- This plate holds the lower ends of two syringe drives. Datum: middle of the unit's front edge at bench level; x right, y rearward, z up; mm.
- It stands on a steel floor at z 10. The drives' carriages come down to z 28 in normal use and may overrun by 3.
- Each drive, at x ±30.5, has a lead screw at y 24 in a 6 x 19 x 6 ball bearing, and a fixed 12 guide rod at y 47. The bearing's upper face must be at z 25, and its inner ring must turn free.
- Thrust down the screw: 280 N. Side force at the rod's end: 100 N.
- An upright front plate lies against it at y 12, with M4 screws at x ±56, z 17.5.
- M3 screws come from below at (±45, 17) and (±51, 31).
- 1,000 a year.

Screw and rod must stand parallel or the carriage binds, so all four seats belong in one solid piece, bored in one set-up. Milled aluminium bar does this at a thousand a year without tooling.

The plate is 128 x 48 and 15 thick: from the floor at z 10 to z 25, just where a carriage ends its overrun.

Each bearing seat is 19 across and 6 deep. Below it the hole is 16, so only the outer ring rests on the shoulder. The shoulder's area is 82 mm², and 280 N press on it with 3.4 MPa. The rod seats are 12 across and 6 deep; 100 N on 72 mm² is about 1.4 MPa. Small chamfers lead bearings and rods in.

Threads for the front plate go into the front edge, and those for floor, feet and case into the underside, clear of the bores.

The model, in OpenSCAD:

```openscad
/* Sole. */

$fn = 96;

// Turns that point z the way a face looks
UP = [0, 0, 0];
DOWN = [180, 0, 0];
FRONT = [90, 0, 0];
PITCH = [[3, 0.5], [4, 0.7]];  // ISO coarse
FOOT_H = 8;
LEAD_IN = 0.4;
SHEET = 2;
SYRINGE_X = [-30.5, 30.5];
STROKE = 60;
PLUNGER_ARM_Z = 88;
OVERRUN = 3;
PAN_LOW = FOOT_H;
PAN_FEET = [[-51, 31], [51, 31]];
CASE_SCREWS = [[-45, 17], [45, 17]];
SPINE_W = 128;
SPINE_FRONT = 6;
SPINE_T = 6;
SPINE_REAR = SPINE_FRONT + SPINE_T;
SOLE_LOW = PAN_LOW + SHEET;
SOLE_TOP = PLUNGER_ARM_Z - STROKE - OVERRUN;
SOLE_REAR = 60;
SPINE_SCREW_X = [-56, 56];
ROD_Y = 47;
ROD_D = 12;
ROD_SEAT = 6;
LEAD_Y = 24;
LEAD_BEARING = [6, 19, 6];
SOLE_Z = (SOLE_LOW + SOLE_TOP) / 2;
LEAD_SHOULDER = 16;  // it touches the outer ring only
eps = 0.01;

// A rectangle by its edges, with rounded corners.
module patch(x0, x1, y0, y1, radius) {
    offset(r = radius) offset(delta = -radius)
        translate([x0, y0]) square([x1 - x0, y1 - y0]);
}

// Blind hole from a face that looks that way, with a lead-in chamfer and a drill's point.
module bore(place, way, d, depth, lead = 0, point = false) {
    translate(place) rotate(way) rotate_extrude()
        polygon([
            [0, eps],
            [d / 2 + lead, eps],
            [d / 2 + lead, 0],
            if (lead > 0) [d / 2, -lead],
            [d / 2, -depth],
            [0, -depth - (point ? 0.3 * d : 0)]
        ]);
}

// Tapped hole, drilled two pitches deeper than its thread.
module tap(place, way, size, length) {
    pitch = lookup(size, PITCH);
    bore(place, way, size, length);
    bore(place, way, size - pitch, length + 2 * pitch, point = true);
}

difference() {
    translate([0, 0, SOLE_LOW])
        linear_extrude(SOLE_TOP - SOLE_LOW)
            patch(-SPINE_W / 2, SPINE_W / 2, SPINE_REAR, SOLE_REAR, 2);

    for (x = SYRINGE_X) {
        translate([x, LEAD_Y, SOLE_LOW - eps])
            cylinder(d = LEAD_SHOULDER, h = SOLE_TOP - SOLE_LOW + 2 * eps);
        bore([x, LEAD_Y, SOLE_TOP], UP, LEAD_BEARING[1], LEAD_BEARING[2], LEAD_IN);
        bore([x, ROD_Y, SOLE_TOP], UP, ROD_D, ROD_SEAT, LEAD_IN);
    }

    for (p = concat(CASE_SCREWS, PAN_FEET))
        tap([p[0], p[1], SOLE_LOW], DOWN, 3, 8);
    for (x = SPINE_SCREW_X)
        tap([x, SPINE_REAR, SOLE_Z], FRONT, 4, 10);
}
```
